Nitrogen reaches our evaporator's gas head through a soft silicone hose, 4 mm bore and 7 mm outside. This part connects the hose to the head.

The head's side face is flat and 15 mm high. In the middle of that height is an M8 x 1 hole, threaded 11 mm deep, which opens into the gas channel at its inner end. A PTFE washer, 8.1 mm bore, 13 mm outside and 1 mm thick, seals on the face and must sit central on the hole. A spanner tightens the joint.

The gas comes at up to 0.8 bar and 5 L/min. The user pushes the hose on by hand over about 12 mm, with roughly 28 N, and pulls it off again. The surroundings are a fume hood with vapour of water, alcohols and acetonitrile. We build 1,000 instruments a year, with one each.

Hexagon brass bar, 12 mm across flats, gives the spanner its faces without milling, and everything else is turned. Its corners measure 13.9 mm, inside the 15 mm face. The part is nickel-plated.

- Stem: 5 mm across and 15 mm long, so it stretches the 4 mm hose by a quarter and takes the 12 mm push. The last 2 mm taper to 3.8 mm, which is 0.2 mm narrower than the hose's bore, so the tip enters the hose and leads it on. A tip of 4.4 mm would be 0.4 mm wider than the bore and wouldn't enter. The stem is plain, so the hose comes off by hand. Gas pushes the hose off with only 0.08 × 19.6 = 1.6 N; the grip is still to be tested.
- Bore: 2.8 mm right through. At 5 L/min the gas runs at 83,300 / 6.16 = 13,500 mm/s, worth about 100 Pa, little beside 0.8 bar. The stem keeps a wall of 1.1 mm, and 0.5 mm at the tip, where a 3.3 mm bore would leave only 0.25 mm.
- Washer: an 8 mm pilot centres it. The pilot is 0.7 mm long, less than the washer's thickness, so it never meets the hole's thread.
- Thread: a 1.5 mm relief follows the pilot. The tail ends 9 mm deep, short of the channel.

CAD program (build123d, mm):

```python
"""Nipple. z = 0 is the hexagon's face on the washer, 1 mm outside the head's side face; the stem points to +z."""

from build123d import *

NIPPLE_AF = 12
NIPPLE_HEX = 3
NIPPLE_THREAD = 10
STEM_D = 5
STEM_L = 15
NIPPLE_BORE = 2.8  # leaves a wall of 0.5 at the stem's tip
WASHER_PILOT = 0.7
NIPPLE_RELIEF = 1.5


def turned(profile):
    with BuildPart() as piece:
        with BuildSketch(Plane.XZ):
            Polygon(*profile, align=None)
        revolve(axis=Axis.Z)
    return piece.part


STEM_END = NIPPLE_HEX + STEM_L
STEM = [(STEM_D / 2, NIPPLE_HEX), (STEM_D / 2, STEM_END - 2), (STEM_D / 2 - 0.6, STEM_END)]  # for hose of 4 mm bore, which the tip enters
NIPPLE_NECK = -WASHER_PILOT - NIPPLE_RELIEF
NIPPLE_TAIL = [(3.35, -NIPPLE_THREAD), (4, 0.65 - NIPPLE_THREAD), (4, NIPPLE_NECK), (3.3, NIPPLE_NECK), (3.3, -WASHER_PILOT),
               (4, -WASHER_PILOT), (4, 0)]  # M8 x 1, and a pilot that centres the washer

with BuildPart() as nipple:
    add(turned([(0, -NIPPLE_THREAD), *NIPPLE_TAIL, *STEM, (0, STEM_END)]))
    with BuildSketch():
        RegularPolygon(NIPPLE_AF / 2, 6, major_radius=False)
    extrude(amount=NIPPLE_HEX)
    Hole(NIPPLE_BORE / 2)

result = nipple.part
```
